The front of a wing is cut away where it meets the fuselage. On each side of that cutaway the hollow wing needs a wall, which also holds the skins to shape. That makes 200 walls a year.

Take the wing's leading edge as x = 0 and its flat underside as z = 0. The chord is 446 mm and the section 13.5% thick. Skins and glue take 0.9 mm above and below. A nose strip ends at x 11.35, and the spar's 3 mm web begins at x 107. The web has a slot 3.1 mm wide and 14.1 mm high, centred at z 29.7. The cutaway's edge is 120 mm from the aircraft's centre, and a cross wall butts against this part at x 70 to 73. Air loads are only a few newtons. Dust should stay out of the wing.

Closing the cell matters more here than strength, so the rib is solid. A lightening window would save only a few grams, since the whole part weighs about 9 g, and it would open the wing to dust.

It is 3 mm plywood, laser-cut to the section less 0.9 mm at each skin. It fills the length from nose strip to web. At the rear, a tab 14 mm high reaches 3 mm through the web's slot and ends flush with its far side, so the spar's caps and sleeves have nothing in their way. The tab sets the rib's height and place along the span while the glue cures.

Its inner face lies on the cutaway's edge, 120 mm out, and gives the cross wall a flat surface to be glued to. The rib is flat and the same from both faces, so one pattern serves left and right.

CAD program (CadQuery, mm):

```python
"""Notch rib. Tabbed into the centre spar's front web

Drawn in the aircraft's coordinates: the brief's x = 0 and z = 0 lie at x 770 and z 516 here, and y = 0 is the middle of the plywood.
"""

import math
import cadquery as cq

GLUE = 0.1  # bond line
PLY = 3
WING_TOP = ((0, .029), (0, .073), (.11, .135), (.3, .135))
WING_BOTTOM = ((0, .029), (0, .006), (.05, 0), (.17, 0))
CENTRE_SKIN = 0.8
NOSE_PART, NOSE_LAP = 0.012, 6  # the skins begin at this part of the chord, and lap so far onto a spruce leading edge
ROOT_CHORD = 446
WING_X, WING_Z = 770, 516  # leading edge and underside, at the root
SPAR_X = 896
CENTRE_CAP = (32, 15)  # width, thickness
RIB_TAB = 14


def side_poles(points, wall):
    """The poles of the top or bottom curve of the nose, `wall` inside the skin."""
    poles = [(WING_X + u * ROOT_CHORD, WING_Z + v * ROOT_CHORD) for u, v in points]
    way = 1 if points[1][1] > points[0][1] else -1
    inward = []
    for (x0, z0), (x1, z1) in zip(poles, poles[1:]):
        length = math.hypot(x1 - x0, z1 - z0)
        inward.append((way * (z1 - z0) / length, way * (x0 - x1) / length))
    moved = []
    for (x, z), a, b in zip(poles, inward[:1] + inward, inward + inward[-1:]):
        k = wall / (1 + a[0] * b[0] + a[1] * b[1])
        moved.append((x + (a[0] + b[0]) * k, z + (a[1] + b[1]) * k))
    return moved


def height_at(poles, x):
    """The height where a curve that rises along x reaches a value."""
    curve = cq.Edge.makeBezier([cq.Vector(px, 0, pz) for px, pz in poles])
    low, high = 0.0, 1.0
    for _ in range(40):
        mid = (low + high) / 2
        if curve.positionAt(mid, mode="parameter").x < x:
            low = mid
        else:
            high = mid
    return curve.positionAt(low, mode="parameter").z


top = side_poles(WING_TOP, CENTRE_SKIN + GLUE)
bottom = side_poles(WING_BOTTOM, CENTRE_SKIN + GLUE)

FRONT_X = WING_X + NOSE_PART * ROOT_CHORD + NOSE_LAP + GLUE / 2
WEB_X = SPAR_X - CENTRE_CAP[0] / 2 - PLY
JOINER_Z = (bottom[-1][1] + height_at(top, SPAR_X - CENTRE_CAP[0] / 2)) / 2

nose = (
    cq.Workplane("XZ")
    .moveTo(*top[0])
    .bezier(top)
    .lineTo(top[-1][0], bottom[-1][1])
    .lineTo(*bottom[-1])
    .bezier(bottom[::-1])
    .close()
    .extrude(PLY / 2, both=True)
)

limits = (
    cq.Workplane("XZ")
    .center((FRONT_X + WEB_X) / 2, WING_Z)
    .rect(WEB_X - FRONT_X, 200)
    .extrude(PLY, both=True)
)

tab = (
    cq.Workplane("XZ")
    .center(WEB_X, JOINER_Z)
    .rect(2 * PLY, RIB_TAB)
    .extrude(PLY / 2, both=True)
)

result = nose.intersect(limits).union(tab)
```
